- Closes the back of a robot's elbow barrel and covers the end of a motor that sticks out of it.
- The barrel's rear face is the datum: 150 mm outside diameter, with a 120 mm centring bore 4 mm deep and four M5 threads on a 132 mm circle.
- The motor stands on the barrel's axis and ends 41 mm behind the datum. Its plug reaches 44 mm from the axis, up to 36 mm behind the datum.
- No load but knocks from hoist hooks and people.
- Welding spatter and grinding dust outside; it comes off for motor service.
- 400 a year.

A hood over a round motor, likely to be knocked, suits a thick-walled cone better than thin sheet. I cast it in A356 over a sand core, 52 mm high, narrowing from 150 to 104 mm. The end wall is 5 mm thick and leaves 6 mm behind the motor; beside the plug there is also about 6 mm.

Only the joint needs accuracy. The rim is turned, with a 3 mm spigot, 0.15 mm under the barrel's bore, so it centres without sticking.

The four M5 screws come down through the slope. A drill would wander on the cone, so their seats are notches 10 mm wide, milled in from the rim and open to the side. They leave 10 mm of metal under each head. The casting is solid from the inner wall to the rim there, so the notches don't break into the hollow.

The part in CadQuery (millimetres):

```python
"""Rear cap."""

import cadquery as cq

CLEAR = {3: 3.4, 4: 4.5, 5: 5.5, 6: 6.6, 8: 9, 10: 11}
PLAY = 0.1  # off a spigot that only guides a flange, which its screws hold

BARREL_R = 75
CAP_CIRCLE = 132
CAP_HEIGHT, CAP_TIP_R, CAP_GRIP = 52, 52, 10
CAP_NOTCH, CAP_NOTCH_DEPTH = 10, 28  # the screws' seats are milled from the rim, as a drill would walk off the cone
CAP_SPIGOT = 120 - 1.5 * PLAY


def rear_cap_body(spigot):
    """spigot: the outline from the bore's mouth to the rim, as cast or as turned."""
    outline = [
        *spigot,
        (BARREL_R - 0.3, 13),
        (CAP_TIP_R, CAP_HEIGHT),
        (0, CAP_HEIGHT),
        (0, CAP_HEIGHT - 5),
        (CAP_TIP_R - 5, CAP_HEIGHT - 5),
        (54, 24),
    ]
    section = (
        cq.Sketch()
        .polygon([*outline, outline[0]])
        .vertices(cq.selectors.BoxSelector((1, 12, -1), (BARREL_R + 1, CAP_HEIGHT + 1, 1)))
        .fillet(5)
    )
    return cq.Workplane("XZ").placeSketch(section).revolve(360, (0, 0, 0), (0, 1, 0))


cap = rear_cap_body([
    (55, -3),
    (CAP_SPIGOT / 2 - 0.5, -3),
    (CAP_SPIGOT / 2, -2.5),
    (CAP_SPIGOT / 2, 0),
    (BARREL_R, 0),
])

reach = BARREL_R - CAP_CIRCLE / 2
notches = (
    cq.Workplane("XY", origin=(0, 0, CAP_GRIP))
    .polarArray(CAP_CIRCLE / 2 + reach / 2, 0, 360, 4)
    .slot2D(reach + CAP_NOTCH, CAP_NOTCH)
    .extrude(CAP_NOTCH_DEPTH)
)
screw_holes = (
    cq.Workplane("XY")
    .polarArray(CAP_CIRCLE / 2, 0, 360, 4)
    .circle(CLEAR[5] / 2)
    .extrude(CAP_GRIP)
)

result = cap.cut(notches).cut(screw_holes)
```
